A 21 g toy quadcopter flies on four ducted rotors, two of which turn anticlockwise seen from above. Design the propeller for those two; 400,000 are needed a year.

Heights are from the motor's top face, on the shaft axis.

- Shaft: plain, 0.8 mm diameter, tip at +5 mm.
- Fixed collar and struts below: tops at +0.5 mm, reaching out to the duct.
- Duct: inside radius 16.0 mm at -2 mm and 16.1 mm at +2.5 mm, then flaring to its lip at +6 mm.
- Thrust: 0.052 N in hover at about 21,000 rpm, and 1.9 times that at 29,000 rpm. The motor gives at most 0.56 mN m, and runs at 45,000 rpm unloaded.
- Blades will strike furniture and fingers. The propeller should slip or come off before the motor leaves its seat, at about 50 N.
- Owners replace it without tools.

Thin blades that survive strikes point to nylon: PA6 flows into a 0.6 mm section and bends where a brittle plastic would chip. Injection moulding suits the twisted shape and the number.

The diameter is 31 mm, which leaves about 0.6 mm to the duct. Four blades, up to 6.4 mm in chord, fall from about 32 degrees near the hub to 18 at the tip, since the tip moves fastest. Even at 45,000 rpm the tip runs at 73 m/s, and the pull at the root is below 1,130 x 73² / 2 = 3 MPa.

The hub is 7 mm across and hollow, with a 0.8 mm wall round a slim boss. Its bore is 4 mm deep, so the shaft bottoms and holds the hub 0.5 mm above the collar. Three flats, 0.05 mm tight, grip the last 2.4 mm only. I estimate 20 N to pull it off, and 20 N x 0.4 mm = 8 mN m to slip: far above the motor's torque. The 20 N is well below the 50 N that would unseat the motor.

The part in build123d (millimetres):

```python
"""Propeller CCW. z = 0 is the hub's underside, 1 mm above the motor's top face; SEAT_Z and PROP_Z are heights above the ground that the craft stands on."""

import functools
import math
from build123d import *

DRAFT = 0.75
SEAT_Z = 2
LEAD_IN = 0.3
PROP_D, PROP_Z, BLADES, CAMBER, TIP_CORNER = 31, 18, 4, 0.055, 0.8
BLADE_T = 0.6  # the thinnest wall that fills, and in nylon rather than ABS
HUB_D, HUB_H, DOME_H, HUB_WALL = 7, 7.4, 1.9, 0.8
VENT_D, BOSS_D, HOLLOW_H = 0.5, 2.4, 4.6  # the pinhole
BORE_D, RELIEF_D, BORE_RIBS, GRIP_L = 0.75, 0.86, 3, 2.4  # three short ribs, 0.05 tight on the 0.8 mm motor shaft: it pulls off at about 20 N, and the motor stays
BLADE_ROWS = [
    (1.9, 2.7, 4.7, -1.0, 2.0),
    (5.4, 3.7, 4.6, -1.7, 1.2),
    (8.9, 3.7, 3.9, -1.9, 0.8),
    (12.4, 2.9, 3.0, -2.1, 1.0),
    (15.9, 1.8, 2.5, -2.0, 1.3),
]
MOTOR_L = 15
SHAFT_OUT = 5
BORE_H = SEAT_Z + MOTOR_L + SHAFT_OUT - PROP_Z  # the shaft's tip bottoms in the hub, which keeps the hub off the collar


def lean(height, angle=DRAFT):
    """How far a drafted face moves over a height."""
    return height * math.tan(math.radians(angle))


def camber_line(row, lift, past=0.1):
    """Three control points of a blade's arched section, run past both edges by that share of its chord. lift is 1 on its back, -1 on its face, 0 between."""
    x, lead_y, lead_z, trail_y, trail_z = row
    lead, trail = Vector(x, lead_y, lead_z), Vector(x, trail_y, trail_z)
    chord = lead - trail
    half = lift * BLADE_T / 2 * chord.length / chord.Y
    arch = CAMBER * chord.length
    end = Vector(0, 0, 0.6 * half - 4 * arch * past * (1 + past))
    return [trail - chord * past + end, (lead + trail) / 2 + Vector(0, 0, 2 * (arch + half)) - end, lead + chord * past + end]


@functools.cache
def blade():
    """One twisted blade of the anticlockwise propeller, along +x."""
    sections = []
    for row in BLADE_ROWS:
        back, face = camber_line(row, 1), camber_line(row, -1)
        with BuildLine() as outline:
            Bezier(*back)
            Line(back[2], face[2])
            Bezier(*face[::-1])
            Line(face[0], back[0])
        sections.append(Face(outline.wire()))
    with BuildSketch() as plan:
        with BuildLine():
            lead = Spline([(row[0], row[1]) for row in BLADE_ROWS])
            trail = Spline([(row[0], row[3]) for row in BLADE_ROWS])
            Line(lead @ 0, trail @ 0)
            Line(lead @ 1, trail @ 1)
        make_face()
        Circle(PROP_D / 2, mode=Mode.INTERSECT)
        fillet(plan.vertices().sort_by(Axis.X)[-3:].filter_by(lambda v: abs(v.Y) > 1), TIP_CORNER)
    with BuildPart() as part:
        loft(sections)
        extrude(plan.sketch, amount=HUB_H, dir=(0, 0, 1), mode=Mode.INTERSECT)
    return part.part


@functools.cache
def propeller(hand):
    """A domed hub with four blades; the clockwise hand is the mirror image."""
    shoulder, wall_r = HUB_H - DOME_H, HUB_D / 2 - lean(HUB_H - DOME_H)
    inside = HUB_D / 2 - HUB_WALL
    with BuildPart() as part:
        with BuildSketch(Plane.XZ):
            with BuildLine():
                Polyline((VENT_D, HUB_H), (0, HUB_H), (0, 0), (HUB_D / 2, 0), (wall_r, shoulder))
                TangentArc((VENT_D, HUB_H), (wall_r, shoulder), tangent=(1, -0.1))
            make_face()
        revolve()
        with PolarLocations(0, BLADES):
            add(blade() if hand > 0 else blade().mirror(Plane.XZ))
        # hollow under the dome, round the boss that grips the shaft
        with BuildSketch(Plane.XZ):
            with BuildLine():
                Polyline((BOSS_D / 2 + lean(HOLLOW_H), HOLLOW_H + 1.3), (BOSS_D / 2, 0), (inside, 0), (inside - lean(HOLLOW_H), HOLLOW_H))
                TangentArc((inside - lean(HOLLOW_H), HOLLOW_H), (BOSS_D / 2 + lean(HOLLOW_H), HOLLOW_H + 1.3), tangent=(-0.15, 1))
            make_face()
            mouth, ribs = RELIEF_D / 2 + 0.02, BORE_H - GRIP_L
            Polygon((0, 0), (mouth + LEAD_IN, 0), (mouth + 0.02, LEAD_IN), (mouth, ribs - 0.2), (VENT_D / 2, ribs + LEAD_IN), (VENT_D / 2, HUB_H), (0, HUB_H), align=None)
        revolve(mode=Mode.SUBTRACT)
        with BuildSketch():
            Circle(RELIEF_D / 2)
            RegularPolygon(BORE_D / 2, BORE_RIBS, major_radius=False, mode=Mode.INTERSECT)
        extrude(amount=BORE_H, mode=Mode.SUBTRACT)
    return part.part


result = propeller(1)
```
